- Joins a robot's forearm to the rotating output of its hollow reducer.
- Datum: the output's face. The output is 144 mm across, with twelve M8 threads on 120 mm, 15 mm deep, and a hole for an 8 mm pin halfway between two of them.
- The reducer's fixed housing ends 5 mm behind that face.
- The forearm has a 174 mm bore, whose mouth is 4 mm and floor 26 mm ahead of the datum. Twelve M8 screws come through the floor from the forearm's side, on 156 mm, with an 8 mm locating pin on the same circle.
- A fixed cable tube, 45 mm across, stands 9 mm out of the output's middle.
- Carries 390 N m of torque and about 500 N m of bending at rest.
- 200 a year. The forearm must come off without disturbing the reducer.

Two separate screw circles let the forearm come off while this piece stays on the reducer. The inner twelve screws sink into counterbores 9 mm deep. The outer circle is tapped right through for the forearm's screws, and staggered by 15° so that heads and threads stand apart.

The body is a ring of 6061-T6, 173.9 mm across and 26 mm thick between its two joint faces. A 3 mm skirt reaches back over the output's 144 mm edge and centres on it, 2 mm clear of the fixed housing. Both pilots are turned in one chucking, so the forearm runs true to the reducer.

Peak torque asks 390 / 0.060 / 12 = 540 N of each inner screw. With 15 kN of clamping from each, friction of 0.15 between the joint faces holds 2250 N a screw. The bending pulls at most 2 × 500 / 0.060 / 12 = 1390 N on one screw, far below its clamping, so aluminium is enough and saves weight. The pins only clock the joint, and each sits in a gap between screws.

The 62 mm bore leaves 8.5 mm round the cable tube.

The model, in CadQuery:

```python
"""J4 hub."""

import cadquery as cq

LEAD = 0.5  # lead-in chamfer
POINT = 0.18
CLEAR = {3: 3.4, 4: 4.5, 5: 5.5, 6: 6.6, 8: 9, 10: 11, 12: 13.5}  # ISO 273, medium
PINS = {6: (6, 5), 8: (10, 6), 10: (12, 6)}  # diamond pins by diameter: shank, and head; a pilot centres each joint, and one pin only clocks it
ROLL_OUT_D = 144
ROLL_OUT_Z = 30
ROLL_OUT_PCD = 120
WAVE_PILOT = 3
ROLL_SEAT_X = -200
HUB_D, HUB_PLAY, HUB_X, HUB_PCD, HUB_BORE = 174, 0.1, -256, 156, 62  # J4 hub


def pin_hole(d):
    """A reamed hole for a pin's shank, down from the origin."""
    depth = PINS[d][0]
    core, deep = d - 0.2, depth + 0.5
    return (
        cq.Workplane("XZ")
        .polyline([(0, 0), (d / 2, 0), (d / 2, -depth), (core / 2, -depth), (core / 2, -deep), (0, -deep - POINT * core)])
        .close()
        .revolve(360, (0, 0), (0, 1))
    )


ROLL_OUT_X = ROLL_SEAT_X - ROLL_OUT_Z
HUB_LENGTH = ROLL_OUT_X - HUB_X
HUB_SECTION = [(HUB_BORE / 2, 0), (ROLL_OUT_D / 2, 0), (ROLL_OUT_D / 2, -WAVE_PILOT), ((HUB_D - HUB_PLAY) / 2, -WAVE_PILOT),
               ((HUB_D - HUB_PLAY) / 2, HUB_LENGTH), (HUB_BORE / 2, HUB_LENGTH)]

hub = cq.Workplane("XZ").polyline(HUB_SECTION).close().revolve(360, (0, 0), (0, 1))
hub = hub.edges("%CIRCLE").edges(cq.selectors.RadiusNthSelector(0)).chamfer(1)  # both ends of the bore
hub = hub.faces(">Z").edges(cq.selectors.RadiusNthSelector(-1)).chamfer(1)
hub = hub.faces("<Z").edges().chamfer(LEAD)

# output screw holes
hub = (
    hub.faces(">Z").workplane(origin=(0, 0, HUB_LENGTH))
    .polarArray(ROLL_OUT_PCD / 2, 0, 360, 12)
    .cboreHole(CLEAR[8], 14, 9)
)

# tube threads
hub = (
    hub.faces(">Z").workplane(origin=(0, 0, HUB_LENGTH))
    .polarArray(HUB_PCD / 2, 15, 360, 12)
    .hole(8)
)

output_pin_hole = (
    pin_hole(8)
    .rotate((0, 0, 0), (1, 0, 0), 180)
    .translate((ROLL_OUT_PCD / 2, 0, 0))
    .rotate((0, 0, 0), (0, 0, 1), -15)
)
tube_pin_hole = pin_hole(8).translate((HUB_PCD / 2, 0, HUB_LENGTH))

result = hub.cut(output_pin_hole).cut(tube_pin_hole)
```
